Each steered wheel of a 450 kg cart swivels by up to 32° on two short pivots, one above and one below its driveshaft joint; this is that pivot. Measured from the axle's centre, it enters a 20 mm hole in a 12 mm aluminium plate whose outer face lies at 64 mm, and runs in a bronze bush of 20 mm bore that reaches from 51 to 31 mm; the joint's rubber boot fills everything within 28 mm. The plate has three M5 threads on a 35 mm circle. The bush pushes sideways with 2.2 kN on bumps, road spray is about, and 800 are needed a year.

Bronze wears a soft pin, so the running surface must be hard and smooth while the core stays tough. I turn the pin from 16MnCr5, case-harden it and grind the shank to 19.96 mm, which gives 0.04 mm of play in the bush. Road spray would rust bare steel, so the head is zinc-plated and the pin then baked, to keep hydrogen from cracking the hard case. The shank is masked in the bath, as zinc would rub off in the bush, and is greased when it is fitted.

The load acts in the middle of the bush, 11 mm from the plate: 2.2 kN x 11 mm = 24 Nm. On a 20 mm shank that is 31 MPa. If the head alone held the pin, the 18 mm neck under it would see 2.2 kN x 22 mm = 48 Nm, or 85 MPa. The bush sees 2,200 / (20 x 20) = 5.5 MPa. Wear, not strength, rules here.

The shank is 34 mm long, so it passes through the bush and ends 30 mm from the axle's centre, 2 mm clear of the boot. Its tip is chamfered to start it in the bush. A flat head, 48 mm across and 5 mm thick, takes three M5 screws, which also keep the pin from turning in the aluminium. A half-round groove under the head gives the grinding wheel room to run out and lets the head sit flat.

The model, in build123d:

```python
"""Kingpin. Z = 0 is the underside of the head, 64 mm from the axle's centre; the shank points along -Z, towards that centre."""

import math
from build123d import *

CLEAR = {3: 3.4, 4: 4.5, 5: 5.5, 6: 6.6, 8: 9, 10: 11}
LEAD_IN = 0.5
SLIP = 0.04
RELIEF_R = 1
KINGPIN_D, KINGPIN_L, KINGPIN_HEAD, KINGPIN_HEAD_T, KINGPIN_PCD = 20, 34, 48, 5, 35
KINGPIN_CLOCK = 30
CENTRE = [(0, 0)]
STANDING = (Align.CENTER, Align.CENTER, Align.MIN)


def circle_of(d, count, start=0, middle=(0, 0)):
    turns = [math.radians(start + k * 360 / count) for k in range(count)]
    return [(middle[0] + d / 2 * math.cos(a), middle[1] + d / 2 * math.sin(a)) for a in turns]


def boss(d, z, at=CENTRE, plane=Plane.XY, mode=Mode.ADD):
    with Locations(plane.offset(min(z))), Locations(*at):
        Cylinder(d / 2, abs(z[1] - z[0]), align=STANDING, mode=mode)


def holes(d, z, at=CENTRE, plane=Plane.XY):
    boss(d, z, at, plane, Mode.SUBTRACT)


def relieved(before, after):
    """A profile in two runs, with a half-round relief for the grinding wheel between them, revolved about Z."""
    half = [(d / 2, z) for d, z in (*after, (0, after[-1][1]), (0, before[0][1]), *before)]
    with BuildSketch(Plane.XZ, mode=Mode.PRIVATE) as section:
        with BuildLine():
            Polyline(*half)
            ThreePointArc(half[-1], (half[0][0] - RELIEF_R, half[0][1] - RELIEF_R), half[0])
        make_face()
    revolve(section.sketch, Axis.Z)


KINGPIN_PROFILE = [(KINGPIN_D - 2, -KINGPIN_L), (KINGPIN_D - SLIP, 2 - KINGPIN_L), (KINGPIN_D - SLIP, -2 * RELIEF_R), (KINGPIN_D - SLIP, 0),
                   (KINGPIN_HEAD, 0), (KINGPIN_HEAD, KINGPIN_HEAD_T - LEAD_IN), (KINGPIN_HEAD - 2 * LEAD_IN, KINGPIN_HEAD_T)]

with BuildPart() as pin:
    relieved(KINGPIN_PROFILE[:3], KINGPIN_PROFILE[3:])
    holes(CLEAR[5], (0, KINGPIN_HEAD_T), circle_of(KINGPIN_PCD, 3, KINGPIN_CLOCK))

result = pin.part
```
